Three inductive sensors on a grinder's bed watch where its feed table stands. They need a target on the table's edge, which is cast iron and 33.5 mm high.

- The edge has two M4 threads, 12 mm apart, 15 mm below its top. The point between them is the datum, with the table fully back.
- The sensors are 12 mm across with a range of 2 mm. Their faces stand 9.2 mm off the table's edge, level with the threads.
- Along the feed direction their axes lie at 0, 28 and 117.5 mm.
- With the table back, the first sensor must see the target and the second must not.
- The third must trip at 105.5 mm of travel, when the target's leading edge reaches its axis.
- The table moves at up to 100 mm/s. Nothing may touch the sensors.

The place is dry. We need 40 a year.

The third sensor sets the length. Its axis is at 117.5 mm and it must trip at 105.5 mm, so the leading edge lies 12 mm ahead of the datum. Made symmetrical, the dog is 24 mm long. With the table back it covers the first sensor and ends 10 mm short of the second one's rim.

It is 8 mm thick, which leaves a gap of 1.2 mm to the sensors, inside their 2 mm range. The iron edge behind stays 9.2 mm away, too far to be seen. At 20 mm high, the dog covers the 12 mm sensor face with 4 mm to spare above and below.

Two M4 screws hold it. Their heads are 4 mm high and sit in counterbores 4.5 mm deep, so they pass the sensors without touching.

The part is milled from C45 flat bar, since an inductive sensor answers well to steel. It is tumbled to take off the burrs, then blackened.

The part in OpenSCAD (millimetres):

```openscad
// Switch dog.

$fn = 96;

DOG_L = 24;
eps = 0.01;

module block(x0, x1, y0, y1, z0, z1) {
    translate([x0, y0, z0])
        cube([x1 - x0, y1 - y0, z1 - z0]);
}

module bore(d, z0, z1, at = [[0, 0]]) {
    for (p = at)
        translate([p[0], p[1], z0])
            cylinder(d = d, h = z1 - z0);
}

difference() {
    block(-DOG_L / 2, DOG_L / 2, -10, 10, 0, 8);
    bore(4.5, -eps, 8 + eps, [[-6, 0], [6, 0]]);
    bore(8, 3.5, 8 + eps, [[-6, 0], [6, 0]]);
}
```
